We need 300 propellers a year for the port thruster of a small inspection ROV that runs ahead and astern in fresh and salt water; its motor gives 0.05 N m at 4,500 rpm, and about 8 N of thrust is wanted. The shaft turns clockwise, seen from astern, when driving ahead, and its right-hand M4 thread stands 7.3 mm out of a 7 mm nut against which the propeller is locked. Measured aft from that nut's face, the guard round the propeller ends at 17.3 mm; its bore is 48.4 mm there and narrows forward by half a degree per side, and nothing may stick out of it.

Clockwise drive ahead means a right-handed screw. Glass-filled nylon is stiff enough for thin blades and stands sea water, and moulding makes the twisted blades in one shot. The three blades do not overlap when seen along the shaft, so a plain two-part mould releases them. The hub must release too. If it narrowed aft all the way, by 0.25 mm in radius over its 15 mm, it would lock the mould's forward half under the blades by up to 0.15 mm. The parting line runs through the blades' edges, and so winds between 2 and 10 mm from the nut's face along the hub; a hub that narrowed both ways from the middle of this, by half a degree per side, would still lock both halves by 0.03 mm. So the hub is straight between these heights, and narrows from there to both ends by half a degree per side. The straight part has no draft, but the nylon shrinks away from the mould round it, and the mould is polished lengthwise there.

The blades reach about 46 mm across, which leaves some 1.2 mm to the guard. The pitch is 42 mm. They are 1.8 mm thick at the root and 1.1 mm at the tip, with 0.7 mm edges.

The hub is 10 mm thick and 15 mm long, 2.3 mm short of the guard's end, and its tail is rounded. Driving ahead tends to unscrew the propeller, so it is jammed hard against the nut. Plastic threads would not hold that, and the bore has a 4.92 mm seat, 8 mm deep, for a knurled M4 metal insert set in hot.

CAD program (CadQuery, mm):

```python
"""Port propeller."""

from math import atan, cos, pi
import cadquery as cq

HUB_D = 10
HUB_L = 12
HUB_STRAIGHT = (2, 10)  # the mould's parting line winds between these heights, from edge to edge of the blades
HUB_DRAFT = pi / 360  # half a degree, from there to both ends
INSERT_SEAT = 4.92  # for a thin-walled knurled M4 insert of 5 outside, set hot
BLADES = 3
POD_PITCH = 42
POD_BLADE = ((3.5, 2, 1.8), (9, 5.5, 1.7), (14, 8.5, 1.5), (19, 8, 1.3), (22.4, 4.5, 1.1))  # radius, half width, thickness


def turned(*corners):
    """A turned piece, from the corners (diameter, z) of its half section."""
    points = [(diameter / 2, z) for diameter, z in corners]
    return cq.Workplane("XZ").polyline(points).close().revolve(360, (0, 0, 0), (0, 1, 0))


def blade_stations(rows, pitch):
    """For each section of a blade: radius, half width, rise of its edge, and its height at the edge and in the middle."""
    stations = []
    for radius, half, thick in rows:
        slope = pitch / (2 * pi * radius)
        stations.append((radius, half, half * slope, 0.7 / cos(atan(slope)), thick / cos(atan(slope))))
    return stations


middle = HUB_L / 2
sections = []
for radius, half, rise, edge, thick in blade_stations(POD_BLADE, POD_PITCH):
    section = (
        cq.Workplane("YZ", origin=(radius, 0, 0))
        .moveTo(-half, middle - rise + edge / 2)
        .threePointArc((0, middle + thick / 2), (half, middle + rise + edge / 2))
        .lineTo(half, middle + rise - edge / 2)
        .threePointArc((0, middle - thick / 2), (-half, middle - rise - edge / 2))
        .close()
    )
    sections.append(section.val())
blade = cq.Workplane(obj=cq.Solid.makeLoft(sections))

(low, high), tail = HUB_STRAIGHT, HUB_L + 3
screw = turned(
    (0, 0),
    (HUB_D - 2 * HUB_DRAFT * low, 0),
    (HUB_D, low),
    (HUB_D, high),
    (HUB_D - 2 * HUB_DRAFT * (tail - high), tail),
    (0, tail),
)
screw = screw.edges(">Z").fillet(3)
for k in range(BLADES):
    screw = screw.union(blade.rotate((0, 0, 0), (0, 0, 1), k * 360 / BLADES))
screw = screw.cut(turned((0, 0), (INSERT_SEAT, 0), (INSERT_SEAT, 8), (4.4, 8), (4.2, HUB_L), (0, HUB_L)))  # seat of the M4 insert

result = screw
```
